Rubble and branches must not get into the drone's ducts from below. This part closes each outlet and holds the duct's liner up.

Datum: drone's centre, x outward along the duct, z 0 at the frame's underside. The shell's opening runs from x 27 to 128 and is 86.6 mm wide. Its lip climbs: x 32: z −56; 42: −50; 53: −34; 61: −28; 77: −23; 100: −18; 125: −13. The liner's lower edge, which rests on this part, is at x 40: z −29; 65: −13; 84: −9; 111: −4.

A light guide 6 mm high takes the lip's edge for x below 57 and is bonded on. Its heel rests on the shell's lip at x 26.5, z −55, and so carries this part's inner end. Two 2.2 mm screws come down through the frame at x 118.5, y ±8.3. One of the four looks past a range sensor at x 118, y 0, which needs 10 mm of clear view. Air must get out freely. 8,000 a year.

Outflow and protection pull against each other here. I use four bars along the duct, 3.2 mm wide and narrowing outward, 5.2 deep, with round undersides. They leave gaps of up to about 21 mm, which stop larger branches and stones but are no finger guard.

Black ABS is enough, as no landing load comes this way. A ring follows the shell's opening with a gap of about 0.45 mm at the lip, and joins the bars. Its top, like the bars', is cut to the liner's slant. The liner rests on the bars and on four small wedges that grow inward from the ring. Inside x 57 the ring starts 6 mm above the lip and leaves that strip to the light guide.

Two bosses reach up to the frame with cored holes 6.9 mm deep for the screws. Between them 12 mm stays open for the sensor. Everything draws along z, so the mould needs no slides.

The model, in build123d:

```python
"""Grille. Here z counts from the floor: the frame's underside, z 0 in the brief, lies at FRAME_Z = 454."""

import functools
import math
from build123d import *

DRAFT = 0.6
PILOT = 1.8
MOUTH = [(128, 0), (126, 12.5), (120.5, 25.5), (107, 35), (90, 40.3), (70, 43.3), (60, 43.3), (53, 42), (45.7, 36.9), (40.2, 31.9), (35.4, 26.6), (30.6, 21), (27.6, 13.4), (27, 0)]
LIP_LINE = [(15, 398), (22, 398), (28, 398), (32, 398), (37, 399.5), (42, 403.5), (47, 412), (53, 421), (60, 425.5), (75, 430.5), (100, 436.5), (125, 441.5), (140, 444.5)]
BAR_LINE = [(15, 406.5), (28, 415.5), (42, 426), (53, 437), (63, 440.5), (83, 445), (112, 450.5), (128, 452.8), (140, 454)]
RING_GAP, RING_T = 0.3, 1.6
BARS = [((26, 12.7), (128, 7.9)), ((38, 35.5), (128, 20))]  # in plan; each has its mirror image
BAR_W, BAR_H, BAR_FLARE = 3.2, 5.2, 0.4
LUGS, LUG_H, LUG_REACH = [((36.6, 25.7), 48, 10), ((72, 41.6), -4, 5)], 4, 2.2  # wedges on the ring's top edge: place, heading, length
GRILLE_BOSS = (118.5, 8.3)
ARC_END, ARC_H = 57, 6  # the arc light
FRAME_Z = 454


def lean(height, angle=DRAFT):
    return height * math.tan(math.radians(angle))


def closed(points):
    return Wire([Edge.make_spline(points, periodic=True, parameters=list(range(len(points) + 1)))])


@functools.cache
def side_line(table):
    return Edge.make_bspline([(x, 0, z) for x, z in table], knots=[0] * 3 + list(range(len(table) - 2)) + [len(table) - 3] * 3, degree=3)


def height(table, x):
    line, low, high = side_line(tuple(table)), 0.0, 1.0
    for _ in range(16):
        middle = (low + high) / 2
        low, high = (middle, high) if line.position_at(middle).X < x else (low, middle)
    return line.position_at(low).Z


def under(table, lift=0.0):
    """All that lies under a side profile, across the whole duct."""
    line = side_line(tuple(table)).moved(Pos(0, -70, lift))
    a, b = line.position_at(0), line.position_at(1)
    corners = [b, Vector(b.X, b.Y, 370), Vector(a.X, a.Y, 370), a]
    return Solid.extrude(Face(Wire([line, *(Edge.make_line(p, q) for p, q in zip(corners, corners[1:]))])), (0, 140, 0))


def mouth_plan():
    return Edge.make_spline([Vector(p) for p in MOUTH + [(x, -y) for x, y in MOUTH[-2:0:-1]]], periodic=True)


@functools.cache
def mouth(inset=0.0, draft=0.0):
    """The upright prism of a mouth; its sides lie inset inside it at the lip and open upward by draft."""
    plan = mouth_plan()
    marks = [(plan.position_at(k / 72), plan.tangent_at(k / 72).cross(Vector(0, 0, 1))) for k in range(72)]
    marks = [(p, out, height(LIP_LINE, p.X)) for p, out in marks]
    return Solid.make_loft([closed([p + out * (lean(z - lip, draft) - inset) + Vector(0, 0, z) for p, out, lip in marks]) for z in (392, 460)], ruled=True)


def taper(d, root, tip, draft=DRAFT):
    """A round boss or core pin between two heights: d across at its tip, wider at its root."""
    length = abs(tip - root)
    return Solid.make_cone(d / 2 + lean(length, draft), d / 2, length, Plane((0, 0, root), z_dir=(0, 0, tip - root)))


def rod(d, z0, z1):
    return Solid.make_cylinder(d / 2, z1 - z0, Plane.XY.offset(z0))


def pilot(mouth_z, depth):
    """The cored hole for a thread-forming screw; a depth under 0 goes down."""
    return taper(PILOT - lean(abs(depth)), mouth_z, mouth_z + depth)


def grille_bar(start, end, side):
    """A bar with a round underside that follows the side profile, still too high and too long."""
    sections = []
    for k in range(27):
        x, y = (a + (b - a) * k / 26 for a, b in zip(start, end))
        top, y, w = height(BAR_LINE, x), side * y, BAR_W / 2 * (1 - 0.15 * k / 26) + BAR_FLARE * max(3 - k, 0) / 2
        belly = [(x, y + (w - 0.3), top - BAR_H + w), (x, y, top - BAR_H), (x, y - (w - 0.3), top - BAR_H + w)]
        corners = [belly[2], (x, y - w, top + 1.5), (x, y + w, top + 1.5), belly[0]]
        ways = [Vector(0, -0.06, -1), Vector(0, -0.06, 1)]
        sections.append(Wire([Edge.make_spline([Vector(p) for p in belly], ways), *(Edge.make_line(p, q) for p, q in zip(corners, corners[1:]))]))
    return Solid.make_loft(sections)


def grille_lug(at, heading, length):
    """A wedge that grows out of the ring toward its top edge, still too high."""
    top = height(BAR_LINE, at[0])
    with BuildPart() as lug:
        for z, size in ((top - LUG_H, 0.2), (top + 1.5 * LUG_H, 2.2)):
            with BuildSketch(Plane.XY.offset(z)):
                with Locations(at):
                    Ellipse(size * length / 2, size * LUG_REACH, rotation=heading)
        loft()
    return lug.part


def mouth_ring(draft=DRAFT):
    return mouth(RING_GAP + 0.15, draft).cut(mouth(RING_GAP + RING_T - 0.15, -draft))


lugs = [grille_lug(*row) for row in LUGS]
with BuildPart() as ring:
    add(mouth_ring())
    add(under(LIP_LINE), mode=Mode.SUBTRACT)
    with BuildPart(mode=Mode.SUBTRACT):  # the arc light's place
        add(under(LIP_LINE, ARC_H))
        split(bisect_by=Plane.YZ.offset(ARC_END), keep=Keep.BOTTOM)
with BuildPart() as grille:
    for start, end in BARS:
        for side in (1, -1):
            add(grille_bar(start, end, side))
    add([*lugs, *(lug.mirror(Plane.XZ) for lug in lugs)])
    add(mouth(RING_GAP + RING_T / 2), mode=Mode.INTERSECT)
    add(ring.part)
    add(under(BAR_LINE), mode=Mode.INTERSECT)
    with Locations((GRILLE_BOSS[0], GRILLE_BOSS[1]), (GRILLE_BOSS[0], -GRILLE_BOSS[1])):
        add(rod(4.6, FRAME_Z - 3, FRAME_Z))
        add(taper(4.4, FRAME_Z - 3, FRAME_Z - 7.8, 1))
        add(pilot(FRAME_Z, -6.9), mode=Mode.SUBTRACT)

result = grille.part
```
